A small mobile robot charges by driving over two sprung studs on its dock. This part is the robot's half of one such contact.

- The underside of the robot's plastic floor is 15 mm above the ground. The stud meets the part 9 mm above the ground.
- The stud's tip is flat and 10 mm across. It arrives from the side as the robot drives on, and is pressed down.
- The robot's floor is 3 mm thick, with a 3.4 mm hole over the stud's centre. Inside, an M3 ring terminal 0.5 mm thick has to be connected to the part.
- Current: 4 A at 24 V.
- The air is damp, and the face is wiped at every docking.
- 12 are needed a year.

The part has to fill the 6 mm between floor and stud, conduct, and let the stud slide on. I turn it from C360 brass bar, which conducts well and cuts cleanly, and plate it with nickel against damp and wear.

It is 14 mm across. A 1 mm chamfer round the lower edge leaves a 12 mm face for the stud's 10 mm tip. It lets the stud ride on instead of catching only if the free tip, before it is pressed down, stands less than 10 mm above the ground. I don't have that height, so it must be measured on the dock before the part is turned. A taller stud needs a chamfer taller than its rise above the face, and a part 12 mm plus twice that chamfer across.

An M3 thread goes right through, so one screw from inside holds the part and clamps the ring terminal. The screw also carries the current, and it clamps through the plastic floor, which creeps: with the screw alone the joint would slacken and heat at 4 A. So I put a spring washer 0.8 mm thick under its head, which keeps the joint pressed together as the plastic gives. An M3 x 8 screw then passes 4.3 mm of washer, terminal and floor and bites 3.7 mm, seven turns. It ends 2.3 mm short of the contact face, so the stud never touches it. The open thread in the face does no harm, as the stud's tip is much wider.

The model below has the 1 mm chamfer and 14 mm width, which a taller stud would change.

The model, in build123d:

```python
"""Charging contact. z = 0 is the face that the stud meets, 9 mm above the ground; the floor lies on the top."""

from build123d import *

CONTACT_D = 14
CONTACT_H = 6
ADD = Mode.ADD


class Turned(BasePartObject):
    """A body of revolution about z, from (radius, z) corners."""

    def __init__(self, *corners, mode=ADD):
        super().__init__(Solid.revolve(Face(Wire.make_polygon([(r, 0, z) for r, z in corners])), 360, Axis.Z), mode=mode)


# The bore is tapped M3; its screw comes from inside the floor, with a spring washer under the head
with BuildPart() as contact:
    Turned((1.5, 0), (CONTACT_D / 2 - 1, 0), (CONTACT_D / 2, 1), (CONTACT_D / 2, CONTACT_H), (1.5, CONTACT_H))

result = contact.part
```
